- Stops eleven resistor trays from sliding rearward out of their runners, at the left wall of a hot air duct. Another part does this at the right.
- Datum: the duct's left wall and the trays' rear edges.
- Stack: trays 50 high at 56 pitch, 610 over all. Their ends are nominally 5 from the wall, but may move to 10 from it.
- Grip holes in the trays start 60 from the wall and must stay free.
- The duct's hatch closes 47 behind the trays. With it off, this part must come away from the rear so that trays can be drawn.
- Load: in a jolt the trays, an estimated 160 kg, push with their own weight. Half comes here: 160 × 9.81 / 2 ≈ 785 N.
- Air up to 125 °C, radiant heat, some rain.
- 100 a year.

All eleven trays can be held by one bar, so freeing this side takes three screws. It is an angle of 28 × 28, laser cut and folded from 1.52 mm 304, since paint would burn off beside the resistors.

One leg lies on the wall. The other stands across the trays' rear edges and overlaps them by 23 mm, or still by 18 if they have shifted fully to the right. It ends 32 mm short of the grip holes. At 610 long it covers the stack from the lowest tray to the highest.

In a jolt the standing leg takes 785 / 610 = 1.3 N/mm. Even if all of that acted at its tip, the bend would see 1.3 × 26.5 / (1.52² / 6) ≈ 90 MPa, well within what 304 bears at this heat.

With a screw near each end only, the length between them would be weaker. An angle loaded along one leg bends askew, and this one then has a section modulus of only 245 mm³. On two screws 500 apart it would see 1.3 × 500² / 8 / 245 ≈ 165 MPa, over the 150 or so at which 304 may yield at 125 °C, and a jolt might leave it bowed. A third screw midway halves the span. The bar then bends hardest across the middle hole, where about 200 mm³ is left: 1.3 × 250² / 8 / 200 ≈ 51 MPa.

Three 7 mm holes, 250 apart, take M6 screws into the wall. They are 17 from the fold, which leaves room for a 14 mm washer and a socket. The wall's designer is asked for an M6 thread at the middle hole too, level with the middle of the stack and 17 behind the trays' rear edges.

CAD program (build123d, mm):

```python
"""Tray retainer. x = 0 is the trays' rear edges and z = 0 the duct's wall; y runs up from the middle of the stack."""

from build123d import *

HEIGHT = 2000
THIN = 1.52
COARSE = {5: 5.8, 6: 7, 8: 10}  # coarse clearance holes of ISO 273, by thread
TRAYS = 11
TRAY_LOW = 1240
TRAY_PITCH = 56
TRAY_H = 50
TRAY_Z = [TRAY_LOW + k * TRAY_PITCH for k in range(TRAYS)]  # middle of each tray, above the floor
STACK_H = TRAY_Z[-1] - TRAY_Z[0]
RETAINER_LEG = 28
RETAINER_HOLE = 17
RETAINER_V = 250


def drill(points, d, plane=Plane.XY, depth=None):
    """Holes square to a plane of the piece being built: through all, or depth to each side of it."""
    if points:
        with Locations(*[plane.location * Pos(*point) for point in points]):
            Cylinder(d / 2, 2 * (depth or HEIGHT), mode=Mode.SUBTRACT)


def bent(points, t, r=None):
    """Section of a sheet of thickness t along a middle line, with inside radius r at each corner."""
    r, line = r or t, [Vector(*point) for point in points]
    ways = [(b - a).normalized() for a, b in zip(line, line[1:])]
    normals = [Vector(-way.Y, way.X) for way in ways]
    mitres = [normals[0], *[(a + b) / (1 + a.dot(b)) for a, b in zip(normals, normals[1:])], normals[-1]]
    left, right = ([point + mitre * side * t / 2 for point, mitre in zip(line, mitres)] for side in (1, -1))
    with BuildSketch() as section:
        Polygon(*[(point.X, point.Y) for point in right + left[::-1]], align=None)
        for k in range(1, len(line) - 1):
            inside, outside = (left, right) if ways[k - 1].cross(ways[k]).Z > 0 else (right, left)
            for corner, radius in ((inside[k], r), (outside[k], r + t)):
                fillet(section.vertices().sort_by_distance(corner)[0], radius)
    return section.sketch


def angle(a, b, t):
    """Section of a folded L with its outside corner at the origin."""
    u, v = (t / 2 if leg > 0 else -t / 2 for leg in (a, b))
    return bent([(a, v), (u, v), (u, b)], t)


with BuildPart() as part:
    extrude(Plane.XZ * angle(RETAINER_LEG, RETAINER_LEG, THIN), (STACK_H + TRAY_H) / 2, both=True)
    drill([(RETAINER_HOLE, v) for v in (-RETAINER_V, 0, RETAINER_V)], COARSE[6])  # the middle screw keeps a jolt from bowing the bar

result = part.part
```
